Two upright walls connect a driverless truck's chassis to the plate that holds its drive unit. Coordinates start on the ground under the steering axis: x toward the forks, y outward, z up, in mm.

Requirements for one wall:
- Stand on a floor plate at z = 70, meet the bulkhead at x = 205, and carry the 25 thick drive plate at z = 475.
- Take the drive plate's M12 screws from above, at x = -160, 0 and 160, y = 302.5.
- Keep between y = 286, where a cylinder pin ends, and y = 320, where ballast begins. The skirt is at x = -230.
- Let a 25 mm reamer through at x = -170, z = 130 after welding.
- The wheel pushes the drive plate up with 20 kN and drives with 5.8 kN at ground level; both walls share this.
- 600 pieces a year.

The wheel pushes the drive plate upward, so the chassis hangs from the screws and their threads matter most.

Six screws share 20 kN, 3.3 kN each. The driving force acts 475 mm below the plate and adds 5.8 × 475 / 2 / 320 = 4.3 kN to an end screw. About 7.6 kN on an M12 is 90 MPa.

The wall is laser-cut from 25 mm S355, which leaves 6.5 mm of steel on each side of the threads in its top edge. They are 24 mm deep, and a 45 mm screw engages 20 mm of them.

The outline is a plain rectangle, 433 by 405 mm, welded at floor and bulkhead. It ends about 2 mm short of the skirt. A 34 mm hole lets the reamer pass with room to spare. Nothing else is cut, so the same part fits either side.

The part in CadQuery (millimetres):

```python
"""Bay wall, drawn in side view: X is the brief's x, Y its height z, and Z runs through the thickness from 0 to 25."""

import cadquery as cq


def grid(us, vs):
    return [(u, v) for u in us for v in vs]


def both(offset, centre=0):
    return (centre - offset, centre + offset)


SILL_Z = 45
BULKHEAD_X = 205
BAY_Y = 290
BAY_T = 25
BAY_X = -228
FLOOR_T = 25
DECK_Z = 475
FLOOR_TOP = SILL_Z + FLOOR_T
DECK_BOLTS = grid((-160, 0, 160), both(BAY_Y + BAY_T / 2))
REACH_RAM_Z = 130
REACH_PIN_XS = (-170, 550)
ACCESS_D = 34


result = (
    cq.Workplane("XY", origin=(BAY_X, FLOOR_TOP, 0))
    .box(BULKHEAD_X - BAY_X, DECK_Z - FLOOR_TOP, BAY_T, centered=False)
    .faces(">Z")
    .workplane(origin=(0, 0, 0))
    .pushPoints([(REACH_PIN_XS[0], REACH_RAM_Z)])
    .hole(ACCESS_D)
    .copyWorkplane(cq.Workplane("XZ", origin=(0, DECK_Z, BAY_T / 2)))
    .pushPoints([(x, 0) for x, _ in DECK_BOLTS[::2]])
    .circle(12 / 2)
    .extrude(24, combine="cut")
)
```
